On the end of a survey drone's tail boom one piece joins fin, tailplane and boom, and takes the knock when the tail touches the ground; 60 are needed a year. With x aft from the nose, y to starboard and z up from the ground, the boom is a 38.1 mm tube on z 397 that ends at x 1900, with two 3.3 mm rivet holes to starboard at x 1815 and x 1865, and a strake on top, 18 mm wide and up to z 434, that meets the piece at x 1765; the fin starts at z 436 and the tailplane halves at y ±35, on 12.7 mm spar tubes at x 1924 and x 1939, with 3 mm hinge rods at x 2010 for the rudder and x 2022 for the elevators, and a servo lead goes to each of the three surfaces. The tail presses down with about 160 N at x 1960 in a hard landing, and the piece must touch the ground before 22° nose-up about the main wheels, which are 90 mm across at x 965.

Three spar and rod directions meet in a smooth hollow body, which would take many pieces in metal or sheet. Sintered PA12 makes it in one, without tooling.

The socket overlaps the boom by 135 mm. The landing load makes about 20 N m at its middle, so the rear end of the overlap, which also takes half of the direct load, bears some 310 N, little for a bonded fit. Two rivets on the starboard side set the tail level.

Spar holes are 12.9 mm for a glued fit. The hinge rods end in blind 3.1 mm holes. Leads leave through 12 mm openings.

The keel below the boom comes down to z 344 and touches at about 19°. Behind the boom the body is hollow, with walls of 1.5 to 2.5 mm, since weight this far aft upsets the balance.

CAD program (build123d, mm):

```python
"""Tail body. Socket on the boom's end, with the roots of fin and tailplane and the tail bumper."""

import math
from bisect import bisect
from itertools import accumulate
from build123d import *

BOND = 0.15  # room for glue: on the boom's diameter, and at each tailplane half
AXIS_Z = 397  # of propeller, boom and tailplane
DECK_Z = 370
WING_Z = 423
BOOM_D = 38.1
BOOM_END = 1900
RIVET_HOLE = 3.3
RIVET_SEAT = 20.7
TAIL_RIVETS = (1815, 1865)
TAIL_X, TAIL_END, FIN_Z, FIN_TOP = 1765, 2072, 436, 686
FIN_FOIL = (1792, 1890, 1998, 2069, 13, 0.09, 13, 0.09)
FIN_TOP_FOIL = (1897, 1945, 1998, 2069, 9, 0.09, 9, 0.09)
STAB_FOIL = (1922, 1968, 2010, 2076, 11, 0.105, 11, 0.105)
STAB_ROOT = 35
TAIL_CONE = [(x, -half, half, AXIS_Z - half, AXIS_Z + half, 2, 2, AXIS_Z) for x, half in [
    (TAIL_X, 20.5), (1850, 21), (1920, 21), (2000, 16), (TAIL_END, 8)]]
BUMPER = [(x, -half, half, low, 404, 2, 2, 390) for x, half, low in [
    (1832, 4, 381), (1880, 10, 366), (1935, 12, 347), (1965, 12, 344), (2005, 10, 351), (2079, 3, 376)]]
STRAKE = [(x, -half, half, 402, high, 2.5, 2, 411) for x, half, high in [(1480, 4, 418), (1620, 7, 426), (1760, 9, 434), (1860, 9, 435)]]
RUDDER_X = 2010
ELEVATOR_X = 2022
TAIL_SPAR_D = 12.7
STAB_SPAR_X = 1939
FIN_SPAR_X = 1924
FIN_SPAR = (412, 640)
HINGE_ROD = 3
RUDDER_ROD = (424, 684)
ELEVATOR_ROD = (23, 376)
ROD_CENTRES = 55


def section(x, y0, y1, z0, z1, above, below, mid):
    """The outline across X at x. Fullness 2 is an ellipse, 6 nearly square."""
    y, half, edges = (y0 + y1) / 2, (y1 - y0) / 2, []
    for high, power in ((z1 - mid, above), (z0 - mid, below)):
        turns = [k * math.pi / 400 for k in range(401)]
        fine = [Vector(x, y + half * math.copysign(abs(math.cos(t)) ** (2 / power), math.cos(t)),
                       mid + high * (math.sin(t) ** (2 / power) if 0 < k < 400 else 0)) for k, t in enumerate(turns)]
        run = [0, *accumulate((b - a).length for a, b in zip(fine, fine[1:]))]
        spots = [(bisect(run, s := run[-1] * k / 12) - 1, s) for k in range(1, 12)]
        points = [fine[0], *(fine[i] + (fine[i + 1] - fine[i]) * ((s - run[i]) / (run[i + 1] - run[i])) for i, s in spots), fine[-1]]
        ways = [Vector(0, 0, way * math.copysign(run[-1] / 12, high)) for way in (1, -1)]
        edges.append(Edge.make_spline(points, ways, parameters=list(range(13)), scale=False))
    return Wire(edges)


def even(rows, count, wall=0):
    """Rows at even steps on curves through the given ones that never overshoot them; with wall, those of the room inside."""
    steps = [math.hypot(b[0] - a[0], max(abs(v - u) for u, v in zip(a[1:5], b[1:5]))) for a, b in zip(rows, rows[1:])]
    rates = [[(v - u) / h for u, v in zip(a, b)] for a, b, h in zip(rows, rows[1:], steps)]
    slopes = [rates[0], *([2 * p * q / (p + q) if p * q > 0 else 0 for p, q in zip(a, b)] for a, b in zip(rates, rates[1:])), rates[-1]]
    out = []
    for i in range(count):
        s, k = i * sum(steps) / (count - 1), 0
        while k < len(steps) - 1 and s > steps[k]:
            s, k = s - steps[k], k + 1
        t, h = s / steps[k], steps[k]
        ends = list(zip(rows[k], rows[k + 1], slopes[k], slopes[k + 1]))
        row = [(1 + 2 * t) * (1 - t) ** 2 * a + t * (1 - t) ** 2 * h * p + t * t * (3 - 2 * t) * b + t * t * (t - 1) * h * q for a, b, p, q in ends]
        rate = [6 * t * (1 - t) * (b - a) / h + (1 - t) * (1 - 3 * t) * p + t * (3 * t - 2) * q for a, b, p, q in ends]
        for j in range(1, 5):
            row[j] += wall * math.hypot(1, rate[j] / rate[0]) * (1 if j % 2 else -1)
        out.append(row)
    return out


def body(rows, count, wall=0):
    """A smooth solid along X through the rows; with wall, the room inside it."""
    return Solid.make_loft([section(*row) for row in even(rows, count, wall)])


def block(x0, x1, y0, y1, z0, z1):
    return Solid.make_box(abs(x1 - x0), abs(y1 - y0), abs(z1 - z0), Plane((min(x0, x1), min(y0, y1), min(z0, z1))))


def rod(d, start, end):
    way = Vector(end) - Vector(start)
    return Solid.make_cylinder(d / 2, way.length, Plane(start, z_dir=way))


def aerofoil(foil, inset=0, end=None, edge=1.0):
    """A wing section in XY, or the room inset in it; it is cut square at end, or else where it gets too thin."""
    nose, crest, wedge, tail, *sides = foil
    sides = [(1, *sides[:2]), (-1, *sides[2:])]
    if end is None:
        end = tail - max(0, *((inset + 0.3 - edge) / slope for _, _, slope in sides))
    edges, corners, nose, back = [], [], nose + inset, wedge - crest
    for way, high, slope in sides:
        top, knee = way * (high - inset), way * (edge + slope * (tail - wedge) - inset)
        corners.append((end, knee - way * slope * (end - wedge)))
        edges += [Edge.make_bezier((nose, 0), (nose, 0.55 * top), (nose + 0.4 * (crest - nose), top), (crest, top)),
                  Edge.make_bezier((crest, top), (crest + 0.4 * back, top), (wedge - 0.3 * back, knee + way * 0.3 * back * slope), (wedge, knee)),
                  Edge.make_line((wedge, knee), corners[-1])]
    return Wire([*edges, Edge.make_line(*corners)])


def between(a, b, share):
    return tuple(u + (v - u) * share for u, v in zip(a, b))


def fin_foil(z):
    return between(FIN_FOIL, FIN_TOP_FOIL, (z - FIN_Z) / (FIN_TOP - FIN_Z))


def station(y, z=WING_Z):
    """The plane of a wing section."""
    return Plane((0, y, z), x_dir=(1, 0, 0), z_dir=(0, -1, 0))


def level(z):
    return Plane.XY.offset(z)


def stab_body(y0, y1, inset=0, end=None):
    return Solid.extrude(Face(station(y0, AXIS_Z) * aerofoil(STAB_FOIL, inset, end)), (0, y1 - y0, 0))


def fin_body(z0, z1, inset=0, end=None):
    return Solid.make_loft([level(z) * aerofoil(fin_foil(z), inset, end) for z in (z0, z1)], ruled=True)


def slice_of(solid, x0, x1, z0=DECK_Z + BOND, z1=500):
    return Compound((solid & block(x0, x1, -130, 130, z0, z1)).solids())


def boom_room(x0, x1):
    return rod(BOOM_D + BOND, (x0, 0, AXIS_Z), (x1, 0, AXIS_Z))


TAIL_LEAD_X, FIN_LEAD_X = ELEVATOR_X - ROD_CENTRES + 7.5, RUDDER_X - ROD_CENTRES + 7.5

root = STAB_ROOT - BOND
outside = [body(TAIL_CONE, 10), body(BUMPER, 12), fin_body(AXIS_Z + 4, FIN_Z), stab_body(-root, root), slice_of(body(STRAKE, 8), TAIL_X, 1850)]
sockets = [block(RUDDER_X - 5, RUDDER_X + 5, -20, 20, RUDDER_ROD[0] - 2, FIN_Z), *(block(ELEVATOR_X - 5, ELEVATOR_X + 5, side * (ELEVATOR_ROD[0] - 2), side * root, 380, 420) for side in (-1, 1))]
inside = [slice_of(body(TAIL_CONE, 10, 2), BOOM_END - 5, 2050, 300), slice_of(body(BUMPER, 12, 2.5), 1906, 2030, 300, 388),
          fin_body(AXIS_Z + 6, FIN_Z - 2, 1.5, 2052) - sockets, stab_body(2 - root, root - 2, 1.5, 2060) - sockets]
with BuildPart() as tail:
    for solid in outside:
        add(solid)
    for solid in inside:
        add(solid, mode=Mode.SUBTRACT)
    add(rod(BOOM_D + 3, (TAIL_X + 20, 0, AXIS_Z), (BOOM_END + 2, 0, AXIS_Z)))
    add(rod(TAIL_SPAR_D + 3.5, (STAB_SPAR_X, 1 - root, AXIS_Z), (STAB_SPAR_X, root - 1, AXIS_Z)))
    add(rod(TAIL_SPAR_D + 4, (FIN_SPAR_X, 0, FIN_SPAR[0] - 2), (FIN_SPAR_X, 0, FIN_Z - 1)))
    add([boom_room(TAIL_X - 1, BOOM_END), rod(BOOM_D - 4, (BOOM_END - 1, 0, AXIS_Z), (BOOM_END + 3, 0, AXIS_Z))], mode=Mode.SUBTRACT)
    add(rod(TAIL_SPAR_D + 0.2, (STAB_SPAR_X, -40, AXIS_Z), (STAB_SPAR_X, 40, AXIS_Z)), mode=Mode.SUBTRACT)
    add(rod(TAIL_SPAR_D + 0.2, (FIN_SPAR_X, 0, FIN_SPAR[0]), (FIN_SPAR_X, 0, FIN_Z + 1)), mode=Mode.SUBTRACT)
    add([rod(HINGE_ROD + 0.1, (ELEVATOR_X, side * ELEVATOR_ROD[0], AXIS_Z), (ELEVATOR_X, side * 40, AXIS_Z)) for side in (-1, 1)], mode=Mode.SUBTRACT)
    add(rod(HINGE_ROD + 0.1, (RUDDER_X, 0, RUDDER_ROD[0]), (RUDDER_X, 0, FIN_Z + 1)), mode=Mode.SUBTRACT)
    add([rod(12, (TAIL_LEAD_X, -40, AXIS_Z), (TAIL_LEAD_X, 40, AXIS_Z)), rod(12, (FIN_LEAD_X, 0, FIN_Z - 5), (FIN_LEAD_X, 0, FIN_Z + 1))], mode=Mode.SUBTRACT)
    add([rod(d, (x, y, AXIS_Z), (x, 25, AXIS_Z)) for x in TAIL_RIVETS for d, y in ((RIVET_HOLE, 0), (8, RIVET_SEAT))], mode=Mode.SUBTRACT)
    with BuildSketch(Plane.XZ):  # vent in the port side of the fin's root
        Polygon((1770, 420), (1792, 420), (1822, 428), (1822, 431), (1770, 431), align=None)
    extrude(amount=15, mode=Mode.SUBTRACT)

result = tail.part
```
